Please design the propeller that turns clockwise, seen from above, on a small indoor toy quadcopter. Each toy has two, so we need 200,000 a year.

The motor hangs with its shaft pointing down. Take the can's lower face as datum. The plain steel shaft is 1.0 mm across and ends 5 mm below it; the motor's housing covers the first 1 mm. The floor is 18 mm below the datum, and a leg passes 36 mm from the shaft's axis.

It must push upward with 0.15 N at 15,500 rpm, on no more than 0.9 mN m. For some seconds it sees 0.33 N, 23,000 rpm and 1.9 mN m. It will strike furniture and fingers while turning. A parent should be able to change it with no more than a table knife, and it must not slip after a warm summer in a cupboard.

Strikes decide the material: polypropylene bends where a stiffer plastic would chip. It is injection moulded with two blades, 60 mm across, which leaves 6 mm to the leg.

The chord is widest, about 9.4 mm, halfway out. The blade angle falls from 27° near the hub to 13° at the tip, because the tip moves faster. Blades are 0.85 to 1.3 mm thick with 0.6 mm edges, so that the plastic fills them.

The hub grips by friction alone. Its bore is 0.99 mm, with three flats that lie on a 0.90 mm circle and crush on the shaft. The bore is held to +0.06/0, so even the largest still bites by 0.04 mm. The aim is 30 to 60 N to pull off; 30 N at 0.5 mm radius is 15 mN m when new, against 1.9 needed. Warm creep will lower that and has to be tested.

The bore is 3.5 mm deep and stops on the shaft's end, which takes the thrust. That leaves 0.5 mm under the housing for prying.

The model, in build123d:

```python
"""Propeller CW. Up is +z, and z = 0 is the blades' plane, 5.3 mm below the can's lower face. MOTOR_Z, POD_Z and BLADE_Z are heights above the floor."""

import math
from build123d import *

WALL = 1.0  # of the motor's housing, below the can's face
PIN_DRAFT = 1
LEAD_IN = 0.3
POD_ROWS = [(17, 53.2, 63.8, 5.3), (27, 53, 64, 5.5), (31, 52.2, 64.4, 5.6), (34, 50.5, 65.1, 5.7), (36.5, 48.4, 66.5, 5.8), (38.5, 46.5, 69, 5.85), (41, 45.5, 70.5, 5.9), (44, 45, 71.5, 6)]
POD_Z = POD_ROWS[0][0]
SHAFT_D = 1.0
SHAFT_OUT = 5
MOTOR_Z = POD_Z + WALL  # its front face, which looks down
BLADE_ROWS = [(1, 2.6, 20, 1.3), (3.5, 3.4, 27, 1.25), (8, 7, 25, 1.1), (15, 9.4, 19, 1), (22, 8.4, 16, 0.95), (27, 5.6, 14, 0.9), (30, 2.8, 13, 0.85)]
BLADE_Z, BLADE_CAMBER, BLADE_EDGE = 12.7, 0.05, 0.6  # blades and edges thick enough to fill
HUB_D, HUB_TOP_D, HUB_BELOW, HUB_ABOVE, HUB_DOME = 4.2, 3.8, 2.3, 3.8, 1.2
HUB_GRIP, HUB_FLAT_GRIP, HUB_MOUTH_D = 0.01, 0.1, 0.84  # on the 1 mm shaft: the round of the bore, and three flats in it that crush; 30 to 60 N on and off
HUB_FLOOR = MOTOR_Z - SHAFT_OUT - BLADE_Z  # stops on the shaft's end, and passes the thrust to it
UP, DOWN = (0, 0, 1), (0, 0, -1)


def between(rows, by, share):
    """The row at that share of the run through rows, on curves that never overshoot. The columns in `by` measure the run."""
    steps = [math.dist([a[i] for i in by], [b[i] for i in by]) for a, b in zip(rows, rows[1:])]
    rates = [[(v - u) / h for u, v in zip(a, b)] for a, b, h in zip(rows, rows[1:], steps)]
    slopes = [rates[0], *([2 * p * q / (p + q) if p * q > 0 else 0 for p, q in zip(a, b)] for a, b in zip(rates, rates[1:])), rates[-1]]
    run, k = share * sum(steps), 0
    while k < len(steps) - 1 and run > steps[k]:
        run, k = run - steps[k], k + 1
    t, h = run / steps[k], steps[k]
    return tuple((1 + 2 * t) * (1 - t) ** 2 * a + t * (1 - t) ** 2 * h * p + t * t * (3 - 2 * t) * b + t * t * (t - 1) * h * q for a, b, p, q in zip(rows[k], rows[k + 1], slopes[k], slopes[k + 1]))


def even(rows, count, by=(0,)):
    """Rows at even steps: a loft through uneven sections bulges."""
    return [between(rows, by, k / (count - 1)) for k in range(count)]


def pin(x, y, root, tip, d, draft=PIN_DRAFT):
    """An upright boss or core pin, d across at its tip and drafted from its root."""
    radii = (d / 2 + abs(tip - root) * math.tan(math.radians(draft)), d / 2)
    seat = Plane((x, y, root), z_dir=UP if tip > root else DOWN)
    return Solid.make_cone(*radii, abs(tip - root), seat) if draft else Solid.make_cylinder(d / 2, abs(tip - root), seat)


def camber_point(row, sense, along, lift=0):
    """A point of a blade's section: along runs from -1 at the trailing edge to 1 at the leading edge."""
    r, chord, pitch, _ = row
    pitch = math.radians(pitch)
    return Vector(r, sense * along * chord / 2 * math.cos(pitch), along * chord / 2 * math.sin(pitch) + BLADE_CAMBER * chord * (0.5 - along ** 2) + lift)


def blade_section(row, sense):
    top, bottom = ([camber_point(row, sense, along, side * (BLADE_EDGE if along else 2 * row[3] - BLADE_EDGE) / 2 + (0 if along else BLADE_CAMBER * row[1])) for along in (-1, 0, 1)] for side in (1, -1))
    return Face(Wire([Edge.make_bezier(*top), Edge.make_line(top[2], bottom[2]), Edge.make_bezier(*bottom[::-1]), Edge.make_line(bottom[0], top[0])]))


sense = -1

with BuildPart() as prop:
    loft([blade_section(row, sense) for row in even(BLADE_ROWS, 16)])
    add(Rot(0, 0, 180) * prop.part)
    with BuildSketch(Plane.XZ) as hub:
        Polygon((0, -HUB_BELOW), (HUB_D / 2, -HUB_BELOW), (HUB_D / 2, 0), (HUB_TOP_D / 2, HUB_ABOVE), (0, HUB_ABOVE), align=None)
        fillet(hub.vertices().group_by(Axis.Y)[0].sort_by(Axis.X)[-1], HUB_DOME)
    revolve(axis=Axis.Z)
    with BuildSketch(Plane.XY.offset(HUB_FLOOR)):
        Circle((SHAFT_D - HUB_GRIP) / 2)
        RegularPolygon((SHAFT_D - HUB_FLAT_GRIP) / 2, 3, major_radius=False, mode=Mode.INTERSECT)
    extrude(amount=HUB_ABOVE - HUB_FLOOR, mode=Mode.SUBTRACT)
    add(pin(0, 0, HUB_ABOVE, HUB_ABOVE - LEAD_IN, HUB_MOUTH_D, draft=40), mode=Mode.SUBTRACT)

result = prop.part
```
